Square tubes in a filling frame have open ends that would collect fertiliser dust and damp. Design the closure for them.

- The tube is 120 × 120 mm outside with a 5 mm wall. Its outer corners have a 10 mm radius and its inner corners 5 mm.
- Two of the ends face up at a height of 2,200 mm. One faces forward at about 1.3 m, where people pass.
- The closure must be tight and permanent, must not stand out past the tube's sides, and carries no load.
- The frame is painted after the closures are on.
- There are three in each frame, which makes 60 a year.

With no load to carry, the closure only has to be thick enough to weld without burning through. I take 3 mm S235 sheet, the same steel as the tube.

It is a square of 116 mm, 2 mm smaller than the tube on every side. This leaves a ledge on the tube's end for the weld bead, so the bead does not stand out past the sides and needs no grinding. The plate still laps 3 mm onto the 5 mm wall, so it cannot fall into the tube while it is tacked.

The corners have a radius of 8 mm, which keeps the 2 mm ledge even round the tube's 10 mm corners. The laser cuts it in one pass. It is welded all round and painted with the frame.

The model, in OpenSCAD:

```openscad
// Filler cap.

$fn = 96;

FILLER_TUBE = [120, 120, 5];
CAP_T = 3;
CAP_INSET = 2;

module slab(width, height, radius = 0) {
    offset(r = radius)
        square([width - 2 * radius, height - 2 * radius], center = true);
}

module cap_outline(section) {
    slab(section[0] - 2 * CAP_INSET, section[1] - 2 * CAP_INSET, 2 * section[2] - CAP_INSET);
}

module filler_cap() {
    linear_extrude(CAP_T)
        cap_outline(FILLER_TUBE);
}

filler_cap();
```
